A magnet 10 mm across and 1.5 mm thick is pushed along a shallow track by coils beneath it. Your part holds the magnet in place and forms the wings that guide the slider.

Datum: the hinge line at the slider's inner end, x outward.

- The magnet's centre is at x = 5.9.
- The hinge's film needs the first 0.4 mm free.
- The track is 13.5 mm wide and 0.47 mm high between its liners. A 0.05 mm running shoe is bonded under the part and shares that height.
- Above the wings, the track narrows to 11.7 mm. An 11.1 mm wide laminate is bonded on top of the part and passes through there.
- At the outer end of travel the track ends at x = 11.8. At the inner end the part stops against the rail at x = 0.4, with up to 0.6 N.

It must never bind, and loose play is felt at the handle. 300 a year.

The track gives 0.47 mm of height and the shoe takes 0.05 mm. A 0.3 mm sheet leaves 0.12 mm of play: enough that small errors in sheet thickness don't jam it, and little enough to keep the handle steady.

The plate is 13.2 mm wide, with 0.15 mm free on each side, and runs from x = 0.4 to 11.5, which leaves 0.3 mm at the outer end. A 10.2 mm hole takes the magnet with 0.1 mm of room for glue all round. Beside it 1.5 mm of material remains, but only 0.4 and 0.5 mm at the ends, where the hinge and the end of the track set the limits.

At the inner stop, 0.75 mm of each wing meets the rail: 0.6 / (2 × 0.75 × 0.3) = 1.3 MPa. Phenolic laminate bears that easily, is light and non-magnetic, and is laser-cut flat.

CAD program (FreeCAD, mm):

```python
"""Slider sole."""

import FreeCAD as App
import Part
from FreeCAD import Vector

SOLE = 0.3
PLAY = 0.2
FOOT_GAP = 0.8
SLIDER_L = 11.5
MAGNET_AT = 5.9
MAGNET_D = 10
WING_W = 13.2
MAGNET_POCKET = [(MAGNET_AT, 0, MAGNET_D + PLAY)]
start = FOOT_GAP / 2
end = SLIDER_L
width = WING_W
thickness = SOLE
holes = MAGNET_POCKET

sheet = Part.makeBox(end - start, width, thickness, Vector(start, -width / 2, 0))
for x, y, diameter in holes:
    sheet = sheet.cut(Part.makeCylinder(diameter / 2, thickness + 2, Vector(x, y, -1)))

result = sheet
Part.show(result)
```
